Keep dust off the polished tip of a fibre plug in transit, with a piece that fingers pull off and push on again many times; 2,000,000 are needed a year, and any plastic must be V-0. The plug's nose is 4.47 mm square with 0.4 corners, and from its front face, the datum, a 1.249 ferrule stands 1.8 forward on the axis and must not be touched. On top, a key 3.3 wide and 3.4 above the axis runs from 1.2 to 5.7 behind the datum, and latch ears 4.3 wide begin at 6.2; an identical capped plug sits alongside at 6.25 between axes.

The neighbour sets the width: at 6.1 mm square, two caps stand 0.15 mm apart. V-0 polypropylene is cheap and tough enough for repeated use, and the shape draws straight out of a simple mould, with 1 degree of draft outside.

The socket is 0.1 mm wider than the nose, so a full-face fit isn't relied on. Two round ribs, 3 mm long, grip the nose's sides with 0.075 mm of interference each. They give a light hold that tolerates small changes in size.

In front, a well 3.9 mm square runs 3.1 mm past the nose, leaving 1.3 mm before the ferrule's tip and a 0.9 mm end wall. A notch through the top lets the key pass and widens at 6 mm for the ears. The cap ends at 6.6 mm. It keeps off dust, not water.

CAD program (FreeCAD, mm):

```python
"""Dust cap."""

import math

import FreeCAD as App
import Part
from FreeCAD import Vector

NOSE = 4.47
NOSE_R = 0.4
KEY_W = 3.3
KEY_FRONT = 1.2
EAR_W = 4.3
PLAY = 0.1  # a side round the key and ears, but on the whole width round the nose
FIT = 0.15  # a side, round the ears at the cap's open end
DRAFT, ROOT_R = 0.5, 0.3
NOTCH_FRONT = 6
CAP_W, CAP_R, CAP_END_R, CAP_FRONT, CAP_BACK, CAP_DRAFT = 6.1, 1, 0.8, -4, 6.6, 1
CAP_WALL, WELL_W, RIB_R, RIB_L, RIB_GRIP = 0.9, 3.9, 0.5, 3, 0.075


def both_sides(half):
    """A plan outline from its right half."""
    return half + [(-x, y) for x, y in reversed(half)]


def rounded_square(width, radius, y):
    """A square wire with rounded corners, across the connector at y."""
    side = width / 2
    flat = side - radius
    middle = flat + radius * math.sqrt(0.5)
    edges = []
    for c, s in [(1, 0), (0, 1), (-1, 0), (0, -1)]:
        a, b, m, d = [
            Vector(u * c - v * s, y, u * s + v * c)
            for u, v in [(side, -flat), (side, flat), (middle, middle), (flat, side)]
        ]
        edges += [Part.LineSegment(a, b).toShape(), Part.Arc(b, m, d).toShape()]
    return Part.Wire(edges)


def drafted_block(width, radius, start, end, draft):
    """A rounded square block from y = start to y = end; a positive draft narrows it."""
    inset = abs(end - start) * math.tan(math.radians(draft))
    return Part.makeLoft(
        [
            rounded_square(width, radius, start),
            rounded_square(width - 2 * inset, radius - inset, end),
        ],
        True,
        True,
    )


def fillet_front(block, radius):
    """The block with the edges of its front face rounded."""
    front = min(block.Faces, key=lambda face: face.CenterOfMass.y)
    return block.makeFillet(radius, front.Edges)


def make_cap_room():
    """The inside of the dust cap: a well round the ferrule and a socket for the nose."""
    well = fillet_front(
        drafted_block(WELL_W, 2 * ROOT_R, 0, CAP_FRONT + CAP_WALL, CAP_DRAFT), ROOT_R
    )
    socket = drafted_block(NOSE + PLAY, NOSE_R, 0, CAP_BACK, -DRAFT)
    # Notch for the key block and the ears' skirts
    outline = both_sides([(KEY_W / 2 + PLAY, KEY_FRONT - PLAY), (KEY_W / 2 + 2 * PLAY, NOTCH_FRONT),
                          (EAR_W / 2 + PLAY, NOTCH_FRONT), (EAR_W / 2 + FIT, CAP_BACK)])
    points = [Vector(x, y, 0) for x, y in outline]
    notch = Part.Face(Part.makePolygon(points + points[:1])).extrude(Vector(0, 0, CAP_W))
    # Two ribs grip the sides of the nose
    rib_x = NOSE / 2 + RIB_R - RIB_GRIP
    ribs = [
        Part.makeCylinder(RIB_R, RIB_L, Vector(x, 0, 0), Vector(0, 1, 0))
        for x in (-rib_x, rib_x)
    ]
    return well.fuse(socket).fuse(notch).removeSplitter().cut(ribs)


cap = fillet_front(drafted_block(CAP_W, CAP_R, CAP_BACK, CAP_FRONT, CAP_DRAFT), CAP_END_R)
cap = cap.cut(make_cap_room()).removeSplitter()

result = cap
Part.show(result)
```
